A small toothed pulley is needed that never turns on its post: a robot's outer link swings round it, and its belt keeps the blade's heading.

The post's stem is 9.5 mm in diameter up to a shoulder, the datum. Above that stands a tongue 5.47 mm thick and 2.5 mm high, cut from the same round, with an M3 thread in its end.

- Belt: 3 mm GT pitch, 6 wide, middle 2 mm above the datum; 1:2 onto 44 teeth.
- Seen from above, the tongue's long axis must lie 3.8 degrees anticlockwise from the middle of a tooth gap, or the blade points wrong.
- Torque up to 1 N m either way.
- Free height: from 2.5 below the datum to a cover 6.5 above it, fastening included.

Half of 44 gives 22 teeth, so the pulley is only 20.25 mm over its tips, and a set screw would cut through teeth that the belt needs. The post's tongue does the keying.

The lowest 2 mm of the bore is round, 9.53 mm, and centres the pulley on the stem. At the stem's own 9.5 mm it would have no play and might not go on, so it gets the 0.03 mm that the slot has over the tongue. A slot 5.5 mm wide runs through the whole height and leaves the round bore as two arcs of about 110 degrees. Above the round bore the slot takes the tongue, and the metal beside it rests on the post's shoulder. The slot is 13.5 mm long, so its straight sides cover the whole of the tongue's flats and its round ends stay clear. At 1 N m the flats see roughly 50 MPa at their ends.

A 10 mm well on top begins 0.2 mm above the tongue. A washer there presses on the pulley, not on the tongue, and the screw head stays below the pulley's top. Teeth, bore and slot are milled in one set-up in 6061-T6, which fixes the 3.8 degrees. It is 7.5 mm thick.

The part in CadQuery (millimetres):

```python
"""Post pulley. Z = 0 is its underside, 2 mm below the post's shoulder; the constants ending in _Z are heights in the robot."""

import math
import cadquery as cq

BELT_PITCH, BELT_LAND, BELT_BACK, BELT_TOOTH = 3, 0.38, 0.8, 1.14  # GT3 3MGT, the positioning profile
TOOTH_TIP_R, TOOTH_FLANK_R, TOOTH_FLANK_SET, TOOTH_CORNER = 0.85, 1.52, 0.61, 0.25  # the 3 mm GT tooth; a flank's centre lies so far beyond its middle
GROOVE_EASE = 1.35
INNER_ANGLE = 65
OUTER_ANGLE = 169
HEADING = (INNER_ANGLE + OUTER_ANGLE) / 2 - 180  # the reach line; the blade is parked off it
TEETH = {"motor": 18, "lift": 45, "driven": 72, "spline": 32, "shaft": 96, "shoulder": 56, "elbow": 28, "post": 22, "wrist": 44}
BELT_TEETH = {"lift": 92, "motor": 94, "shaft": 116, "inner": 126, "outer": 118}
HOSE_LEAN = 15  # the post, and its tongue with it, stands turned by this angle from the inner link's middle line
LINK = 122
ELBOW_STEM_D = 9.5
SLIP = 0.03  # play of the round bore on the post's stem, as the slot has over the tongue
POST_PULLEY_Z = 384
POST_PULLEY_T = 7.5
TONGUE_W, TONGUE_Z, TONGUE_TOP, TONGUE_SLOT_L, PULLEY_WELL_D = 5.5, 386, 388.5, 13.5, 10  # the elbow post's tongue keys the post pulley
PULLEY_WELL_Z = TONGUE_TOP + 0.2
IDLER_D = 28  # the belts ask for 25 or more on their backs
IDLER_X = 62
IDLER_SIDE = {"inner": 1, "outer": -1}


def polar(r, angle):
    return r * math.cos(math.radians(angle)), r * math.sin(math.radians(angle))


def solve(f, low, high):
    for _ in range(50):
        middle = (low + high) / 2
        low, high = (middle, high) if f(middle) * f(low) > 0 else (low, middle)
    return low


def pitch_r(pulley):
    return TEETH[pulley] * BELT_PITCH / math.tau


def tip_d(pulley):
    return 2 * (pitch_r(pulley) - BELT_LAND)


class BeltPath:
    """A belt's pitch line, anticlockwise round wheels (x, y, radius); an idler on the belt's back has a negative radius."""

    def __init__(self, wheels, groove=0):
        runs = []
        for (x0, y0, r0), (x1, y1, r1) in zip(wheels, wheels[1:] + wheels[:1]):
            span = math.hypot(x1 - x0, y1 - y0)
            lean = math.asin((r0 - r1) / span)
            runs.append((math.atan2(y1 - y0, x1 - x0) + lean, span * math.cos(lean)))
        self.legs, self.length = [], 0
        for k, (_, _, r) in enumerate(wheels):
            wrap = abs(r) * (math.copysign(1, r) * (runs[k][0] - runs[k - 1][0]) % math.tau)
            self.legs.append((self.length, r, runs[k - 1][0]))
            self.length += wrap + runs[k][1]
        self.first = (math.radians(groove + 90) - runs[-1][0]) * wheels[0][2] % BELT_PITCH

    def groove(self):
        """The angle at which the second toothed wheel has a groove."""
        start, r, heading = next(leg for leg in self.legs[1:] if leg[1] > 0)
        return math.degrees(heading + (self.first - start) % BELT_PITCH / r) - 90


def arm_belt(belt, far, near, groove):
    """A link's belt, with its idler set in until the belt is tight."""
    def wheels(y):
        others = [(IDLER_X, y, -IDLER_D / 2 - BELT_BACK), (0, 0, pitch_r(near))]
        return [(LINK, 0, pitch_r(far)), *others[::IDLER_SIDE[belt]]]
    y = solve(lambda y: BeltPath(wheels(y)).length - BELT_TEETH[belt] * BELT_PITCH, IDLER_SIDE[belt] * (pitch_r(far) + pitch_r(near) + IDLER_D) / 2, 0)
    return BeltPath(wheels(y), groove)


OUTER_BELT = arm_belt("outer", "wrist", "post", HEADING - OUTER_ANGLE)
TONGUE_ANGLE = (INNER_ANGLE + HOSE_LEAN - OUTER_ANGLE - OUTER_BELT.groove()) % (360 / TEETH["post"])  # from a groove of the post pulley


def groove(pulley):
    """The tooth gap on +x of a 3MGT pulley: a round bottom in which the belt's tooth beds, two flanks, and round corners."""
    tip, ease = tip_d(pulley) / 2, GROOVE_EASE / TEETH[pulley]
    bottom_r, flank_r = TOOTH_TIP_R + ease, TOOTH_FLANK_R + ease
    bottom = cq.Vector(tip - BELT_TOOTH + bottom_r, 0)  # the centres of the three arcs
    flank = bottom + cq.Vector(math.sqrt((flank_r - bottom_r) ** 2 - TOOTH_FLANK_SET ** 2), -TOOTH_FLANK_SET)
    angle = solve(lambda a: (flank - cq.Vector(*polar(tip - TOOTH_CORNER, a))).Length - flank_r - TOOTH_CORNER, 0, 180 / TEETH[pulley])
    corner = cq.Vector(*polar(tip - TOOTH_CORNER, angle))
    low, high = (flank + (centre - flank).normalized() * flank_r for centre in (bottom, corner))
    return (
        cq.Workplane("XY")
        .moveTo(tip + 1, 0)
        .lineTo(*polar(tip, angle))
        .radiusArc((high.x, high.y), TOOTH_CORNER)
        .radiusArc((low.x, low.y), -flank_r)
        .threePointArc((tip - BELT_TOOTH, 0), (low.x, -low.y))
        .radiusArc((high.x, -high.y), -flank_r)
        .radiusArc(polar(tip, -angle), TOOTH_CORNER)
        .close()
    )


def grooves(pulley, depth):
    gap = groove(pulley).extrude(depth).val()
    return cq.Workplane("XY").polarArray(0, 0, 360, TEETH[pulley]).eachpoint(lambda loc: gap.moved(loc))


stem = cq.Workplane("XY").circle((ELBOW_STEM_D + SLIP) / 2).extrude(TONGUE_Z - POST_PULLEY_Z)
well = (
    cq.Workplane("XY", origin=(0, 0, PULLEY_WELL_Z - POST_PULLEY_Z))
    .circle(PULLEY_WELL_D / 2)
    .extrude(POST_PULLEY_T)
)

pulley = (
    cq.Workplane("XY")
    .circle(tip_d("post") / 2)
    .slot2D(TONGUE_SLOT_L, TONGUE_W, TONGUE_ANGLE)
    .extrude(POST_PULLEY_T)
    .cut(grooves("post", POST_PULLEY_T))
    .cut(stem)
    .cut(well)
)

result = pulley
```
